This part closes the top of a round indoor robot vacuum and carries its gloss panel and lid, a disc of 328 mm whose top is at z 80 and underside at 77.5; we need 1,000,000 a year. With the origin on the floor under the centre, y ahead, chassis towers with 3.2 mm screw holes end at z 62 at (82, 84), (±72, 135), (−75, −31), (0, −128), (±58, 68) and (−82, 84), and side-panel forks at z 69.5 at (±159, −19.5) and (±118, −114.5). A turret of radius 43.2 at (0, 32) moves 1.5 mm, a dust bin lifts out from x −48 to 101.8 and y −101 to −17.5, 4 mm lid pins lie at y 41.5, z 75.3, a bumper lip of inner radius 168 and underside z 75.8 moves back 3.5 mm, and the water tank's barb, with its rear face at y −159.8 and top at z 72, must catch here. The panel's six hooks snap in at (±82, 57), (±112, 92) and (±56, 147). Ahead of the turret, keys and a light arc pass through to a board whose top is at z 71.2, screwed on at (±40, 116). Two 4 mm chassis pegs for the turret end at z 74.5 at (±42.4, 56.5), and the tank's latch button, 40 mm wide, rises behind y −164.8. The bin's catch, 20 mm wide at y −60, must hook under the deck with its nose at x 107.2 and z 74.8, within a finger's reach; the hinges of the bin's lid stand out to y −106.2 at x −40 and 94, and its hook to y −15.1 at x 48.

The shell is mostly a 2.5 mm deck that supports the panel and lid, so stiffness comes from below: 1.4 mm ribs at the front and rear. I mould it in PC-ABS, which is tough and takes thread-forming screws. Twelve posts with 2.3 mm pilots reach down to the towers and forks, so that no screw shows on top. At (±118, −114.5) the pilots run up to z 76.3, but the floor of the open groove round the lid is at z 75.6, so they would break through it by 0.7 mm. I therefore fill the groove to z 77.5 over these two posts, 6.4 mm across, which leaves 1.2 mm above the holes.

The turret's opening has a radius of 44.8, which leaves 1.6 mm for its 1.5 mm travel. The bin gets 0.5 mm all round. At the front, the ledge outside the panel lies at z 75.4, so the bumper's lip passes 0.4 mm above it. The skirt below is hidden by the bumper and takes the gate. At the rear the shell has its own visible rim out to radius 175. A cross rib from y −162.6 to −160.5 catches the tank's barb. Slots open upward for the lid's pins, and the panel on top closes them.

The model, in CadQuery:

```python
"""Top shell."""

import cadquery as cq
from math import asin, cos, degrees, radians, sin, sqrt, tan


def both(*places):
    """The places and their mirror images on the left."""
    return [(side * x, y) for x, y in places for side in (1, -1)]


DRAFT = 0.6
LEAD = 0.3
RIB = 2
PLAY = 0.2
PILOT = 2.3
SMALL_PILOT = 1.75
R = 175
DECK, SHELL_TOP, CEILING, SEAM = 80, 77.5, 75, 70
PANEL_R = 164
TURRET = (0, 32)
MOAT_R = 45
CAP_EAR_TOP = 72
CAP_PEG_R = 49
CAP_PEG_ANGLES = (30, 150)
KEY_IN = 79
KEY_OUT = 93.5
KEY_HALF = 22
ARC_R, ARC_HALF, ARC_WIDTH = 105.5, 30, 3
SHELL_END = -11.5
SIDE_EYE = (33, 50)
LATCH_X = 20
PARAPET = 57.5
RECESS_BACK = -121
TOWER_TOP = 62
SIDE_TOWER_TOP = 67.5
TANK_TOWER = (0, -128)
FLOOR_TOWERS = [(82, 84), *both((72, 135)), (-75, -31), TANK_TOWER]
WELL_TOWERS = [*both((58, 68)), (-82, 84)]
SIDE_TOWERS = both((159, -19.5), (118, -114.5))
KEY_BOARD_Z = 70
KEY_BOARD_T = 1.2
KEY_BOARD_SCREWS = both((40, 116))
PANEL_HOOKS = ((82, 57, 0), (-82, 57, 180), (112, 92, 0), (-112, 92, 180), (56, 147, 90), (-56, 147, 90))  # x, y and the way the barb points
HINGE, HINGE_X, HINGE_WIDTH, HINGE_PIN = (41.5, 75.3), 69.5, 34, 4
NECK_OUT = 14.2
LUG_R = 17.2
WELL_OUT = 151.7
WELL_FRONT = 76
HOOD_LOW = 63
BIN_LEFT = -48
BIN_RIGHT = 101.8
BIN_BACK = -101
BIN_FRONT = -17.5
BIN_HINGES = (-40, 94)
BIN_HOOK_X = 48
BIN_LEAF_Y = -60
BIN_LEAF_X = 106.2
BIN_LEAF_WIDTH = 20
INLET_Y = (-95, -49.7)
INLET_Z = (35, 70.3)
INLET_FACE = -51
INLET_WALL = 1.8


def polar(radius, angle, centre=(0, 0)):
    return centre[0] + radius * cos(radians(angle)), centre[1] + radius * sin(radians(angle))


def around(places, width, depth, start, end, taper=0):
    """Blocks centred on the places, from height `start` to height `end`."""
    return cq.Workplane("XY", origin=(0, 0, start)).pushPoints(places).rect(width, depth).extrude(end - start, taper=taper)


def rect(x0, x1, y0, y1, start, end, taper=0):
    return around([((x0 + x1) / 2, (y0 + y1) / 2)], x1 - x0, y1 - y0, start, end, taper)


def turned(profile, start=0, arc=360):
    """A profile of (radius, height) turned about the Z axis."""
    return cq.Workplane("XZ").polyline(profile).close().revolve(arc, (0, 0, 0), (0, 1, 0)).rotate((0, 0, 0), (0, 0, 1), start)


def turned_at(places, profile):
    solid = turned(profile).solids().val()
    return cq.Workplane("XY").pushPoints(places).eachpoint(lambda place: solid.moved(place))


def posts(places, d, wide, narrow):
    """Round posts that lean in by the draft toward height `narrow`."""
    taper = abs(narrow - wide) * tan(radians(DRAFT))
    return turned_at(places, [(0, wide), (d / 2, wide), (d / 2 - taper, narrow), (0, narrow)])


def holes(places, d, mouth, floor):
    """Straight holes with a lead-in chamfer at the mouth."""
    return turned_at(places, [(0, mouth), (d / 2 + LEAD, mouth), (d / 2, mouth + LEAD), (d / 2, floor), (0, floor)])


def pilots(places, d, mouth, floor):
    """Cored holes for thread-forming screws, with draft and a lead-in."""
    taper = (floor - mouth) * tan(radians(DRAFT))
    return turned_at(places, [(0, mouth), (d / 2 + LEAD, mouth), (d / 2 + 0.02, mouth + LEAD), (d / 2 + 0.02 - taper, floor), (0, floor)])


CAP_PEGS = [polar(CAP_PEG_R, angle, TURRET) for angle in CAP_PEG_ANGLES]


def key_block(grow, start, end):
    half = KEY_HALF + degrees(grow / KEY_OUT)
    inner = [polar(KEY_IN - grow, 90 + angle, TURRET) for angle in (-half, 0, half)]
    outer = [polar(KEY_OUT + grow, 90 + angle, TURRET) for angle in (-half, 0, half)]
    return (
        cq.Workplane("XY", origin=(0, 0, start))
        .moveTo(*outer[0])
        .threePointArc(outer[1], outer[2])
        .lineTo(*inner[2])
        .threePointArc(inner[1], inner[0])
        .close()
        .extrude(end - start)
        .edges("|Z")
        .fillet(3 + grow)
    )


def arc_block(grow, start, end):
    """The light's arc, which tapers toward both ends."""
    half = ARC_HALF + degrees(grow / ARC_R)
    widths = ((-half, 1.2), (0, ARC_WIDTH), (half, 1.2))
    inner = [polar(ARC_R - width / 2 - grow, 90 + angle, TURRET) for angle, width in widths]
    outer = [polar(ARC_R + width / 2 + grow, 90 + angle, TURRET) for angle, width in widths]
    return (
        cq.Workplane("XY", origin=(0, 0, start))
        .moveTo(*outer[0])
        .threePointArc(outer[1], outer[2])
        .lineTo(*inner[2])
        .threePointArc(inner[1], inner[0])
        .close()
        .extrude(end - start)
    )


end = degrees(-SHELL_END / R)
deck = [(0, CEILING), (0, SHELL_TOP), (PANEL_R - 0.3, SHELL_TOP)]
under = [(PANEL_R - 1.8, 73.4), (PANEL_R - 2, CEILING)]
rim = [(PANEL_R, 75.6), (166, 75.6), (170.6, DECK), (172.4, DECK), (R - 0.1, 75.5), (R, SEAM + PLAY)]

shell = turned(deck + rim + [(R - 2.3, SEAM + PLAY), (R - 2.4, 75), (171.2, 77.2), (167, 73.4)] + under, 180 + end, 180 - 2 * end)
shell = shell.union(turned(deck + [(PANEL_R, 75.4), (166.9, 75.4), (166.7, PARAPET + 0.5), (164.2, PARAPET + 0.5), (163.8, 73.4)] + under, -end, 180 + 2 * end))
for start in (180 + end, -end - 0.7):
    shell = shell.union(turned(rim + [(165, SEAM + PLAY)], start, 0.7))
for way in (1, -1):
    shell = shell.cut(
        cq.Workplane("YZ", origin=(way * 167.5, 0, 0))
        .polyline([(SHELL_END + 1, 76), (SHELL_END + 1, DECK + 1), (SHELL_END - 2.5, DECK + 1)])
        .close()
        .extrude(way * (R + 1 - 167.5))
    )

# ribs, bosses, hinge seats and collars of the panel's snaps
for x in (-90, -60, -32, 32, 60, 90):
    shell = shell.union(rect(x - 0.7, x + 0.7, -sqrt(161**2 - x * x), RECESS_BACK - 5, CEILING, SEAM + 1, DRAFT))
for x in (-122, -96, -72, 72, 96, 122):
    shell = shell.union(rect(x - 0.7, x + 0.7, 80, sqrt(161**2 - x * x), CEILING, SEAM + 1, DRAFT))
shell = (
    shell.union(posts(FLOOR_TOWERS + WELL_TOWERS, 6.6, CEILING, TOWER_TOP))
    .union(posts(SIDE_TOWERS, 6.4, CEILING, SIDE_TOWER_TOP + 2))
    .union(posts(SIDE_TOWERS[2:], 6.4, CEILING + 0.5, SHELL_TOP))  # they fill the groove round the lid over the rear pilots
    .union(posts(CAP_PEGS, 7.4, CEILING, CAP_EAR_TOP + PLAY))
    .union(rect(INLET_FACE - INLET_WALL - RIB, INLET_FACE - INLET_WALL, INLET_Y[0] - 2, INLET_Y[1] + 2, CEILING, INLET_Z[1] + INLET_WALL + 0.5, DRAFT))  # backs the flange of the inlet duct
    .union(posts(KEY_BOARD_SCREWS, 5.2, CEILING, KEY_BOARD_Z + KEY_BOARD_T))
    .union(around(both((HINGE_X, HINGE[0])), HINGE_WIDTH + 10, 7, CEILING, HINGE[1] - 3.6, DRAFT))
    .union(around(both((HINGE_X + 2, HINGE[0] - LUG_R - 1.6)), HINGE_WIDTH + 14, 1.6, CEILING, SEAM + 1.5, DRAFT))
)
for x, y, turn in PANEL_HOOKS:
    collar = cq.Workplane("XY", origin=(x, y, CEILING)).transformed(rotate=(0, 0, turn))
    shell = shell.union(collar.center(1.9, 0).rect(2, 10).extrude(69.5 - CEILING, taper=DRAFT))
shell = shell.union(rect(-11, 11, -162.6, -160.5, CEILING, SEAM + 0.5, DRAFT))

# openings
shell = (
    shell.cut(cq.Workplane("XY", origin=(*TURRET, CEILING)).circle(MOAT_R - 0.2).extrude(SHELL_TOP - CEILING))
    .cut(rect(BIN_LEFT - 0.5, BIN_RIGHT + 0.5, BIN_BACK - 0.5, BIN_FRONT + 0.5, CEILING, SHELL_TOP).edges("|Z").fillet(3.5))
    .cut(key_block(-1, CEILING, SHELL_TOP))
    .cut(arc_block(0.3, CEILING, SHELL_TOP))
    .cut(around([(x, BIN_BACK) for x in BIN_HINGES], 13, 11.4, CEILING, SHELL_TOP))
    .cut(around([(BIN_HOOK_X, BIN_FRONT)], 17, 7, CEILING, SHELL_TOP))
    # for the bin's catch and a finger
    .cut(around([(BIN_LEAF_X - 4, BIN_LEAF_Y)], 8.4, BIN_LEAF_WIDTH + 1, CEILING, SHELL_TOP))
    .cut(around([(BIN_LEAF_X, BIN_LEAF_Y)], 24, 13, CEILING, SHELL_TOP).edges("|Z").fillet(4))
    .cut(key_block(2.7, SHELL_TOP - 1, SHELL_TOP))
    .cut(arc_block(2.2, SHELL_TOP - 1, SHELL_TOP))
)
for x, y, turn in PANEL_HOOKS:
    opening = cq.Workplane("XY", origin=(x, y, 69)).transformed(rotate=(0, 0, turn))
    shell = shell.cut(opening.center(-0.6, 0).rect(3, 8.6).extrude(SHELL_TOP - 69))

# the hinge pins drop into grooves that widen toward the top
pin_r, mouth_r = HINGE_PIN / 2 + 0.1, HINGE_PIN / 2 + 0.3
lean = degrees(asin((mouth_r - pin_r) / (DECK - HINGE[1])))
for way in (1, -1):
    shell = shell.cut(rect(way * HINGE_X - HINGE_WIDTH / 2 - 0.3, way * HINGE_X + HINGE_WIDTH / 2 + 0.3, HINGE[0] - NECK_OUT - 0.3, HINGE[0] + 5.6, SEAM, SHELL_TOP))
    shell = shell.cut(
        cq.Workplane("YZ", origin=(way * HINGE_X - HINGE_WIDTH / 2 - 3.3, 0, 0))
        .moveTo(*polar(pin_r, 180 + lean, HINGE))
        .threePointArc((HINGE[0], HINGE[1] - pin_r), polar(pin_r, -lean, HINGE))
        .lineTo(*polar(mouth_r, -lean, (HINGE[0], DECK)))
        .lineTo(*polar(mouth_r, 180 + lean, (HINGE[0], DECK)))
        .close()
        .extrude(HINGE_WIDTH + 6.6)
    )

shell = (
    shell.cut(rect(-LATCH_X - 0.6, LATCH_X + 0.6, -R - 5, -163, DECK + 1, SEAM - 1, DRAFT))
    .cut(around([(0, PANEL_R)], 22, 12, 50, SEAM))
    .cut(around(both((WELL_OUT - 2, WELL_FRONT - 7)), 14, 18, 50, HOOD_LOW + 0.5))
    .cut(around([(PANEL_R, SIDE_EYE[0])], 12, 16, 50, 66))
    .cut(pilots(FLOOR_TOWERS + WELL_TOWERS, PILOT, TOWER_TOP, CEILING))
    .cut(pilots(SIDE_TOWERS, PILOT, SIDE_TOWER_TOP + 2, SHELL_TOP - 1.2))
    .cut(holes(CAP_PEGS, 4.2, CAP_EAR_TOP + PLAY, CEILING))
    .cut(pilots(KEY_BOARD_SCREWS, SMALL_PILOT, KEY_BOARD_Z + KEY_BOARD_T, SHELL_TOP))
)

result = shell
```
